Two mast uprights need a member at the top that keeps them parallel when an off-centre load pushes one of them sideways with up to 1.6 kN; the next tie below ends 1,115 mm under its middle. With x forward from the load axle and z from the floor, it fits between two 8 mm gusset plates whose inner faces are 324 mm from the centreline, behind the uprights' rear faces at x = −30, and chain pulleys that rise to z = 2,033 sweep back to x = −53. An end switch with two M5 screws sits on its front, centred 260 mm to one side at z = 2,005, with the screws 28 mm apart both across and up; the mast may be no higher than 2,100 mm, and 100 are built a year.

A tie in line with the uprights would be struck by the pulleys. This one therefore stands back, with its front face at x = −60, which leaves them 7 mm.

The side push tries to rack the frame. At the tie's ends that gives about 1.6 kN × 1,115 mm/4 = 450 N m. Rectangular tube of 40 by 100 by 5 mm, set upright, sees 16 MPa. Stiffness is the point, and a closed tube also resists twisting far better than a flat bar of the same weight.

It is S355 like the rest of the mast, sawn square to 648 mm so that its ends butt against the gussets. Welding closes both ends, so an 8 mm hole in the middle of the underside lets hot gas out. The 5 mm wall is thick enough to tap M5 for the switch directly.

The model, in CadQuery:

```python
"""Top tie.

The origin is the tie's own middle, which sits on the centreline at x = -80, z = 2005.
X points forward as in the brief, but Y (FAR) points up and Z to the right, so the switch's screws lie on the left.
"""

import cadquery as cq

G8 = 7.94
SIDES = (-1, 1)  # lower, upper screw of the switch
MAST_Y = 332
TOP_TIE_W = 40
TOP_TIE_H = 100
TOP_TIE_WALL = 5
TOP_TIE_R = 8
TOP_TIE_Z = 2055
UPPER_SWITCH_Y = 260
UPPER_SWITCH_Z = 2005


def rounded_bar(w, h, r, length):
    return cq.Workplane("XY").box(w, h, length).edges("|Z").fillet(r)


def tube(w, h, wall, r, length):
    return rounded_bar(w, h, r, length).cut(rounded_bar(w - 2 * wall, h - 2 * wall, r - wall, length))


SWITCH_PITCH = 14
TOP_TIE_Y = MAST_Y - G8
SWITCH_SCREWS = [(UPPER_SWITCH_Z - TOP_TIE_Z + TOP_TIE_H / 2 + a * SWITCH_PITCH, -UPPER_SWITCH_Y - a * SWITCH_PITCH) for a in SIDES]

result = (
    tube(TOP_TIE_W, TOP_TIE_H, TOP_TIE_WALL, TOP_TIE_R, 2 * TOP_TIE_Y)
    # M5 threads, drawn at the thread's major diameter
    .copyWorkplane(cq.Workplane("YZ", origin=(TOP_TIE_W / 2, 0, 0)))
    .pushPoints(SWITCH_SCREWS)
    .circle(5 / 2)
    .cutBlind(-TOP_TIE_WALL)
    .copyWorkplane(cq.Workplane("XZ", origin=(0, -TOP_TIE_H / 2, 0)))
    .circle(8 / 2)
    .cutBlind(-TOP_TIE_WALL)
)
```
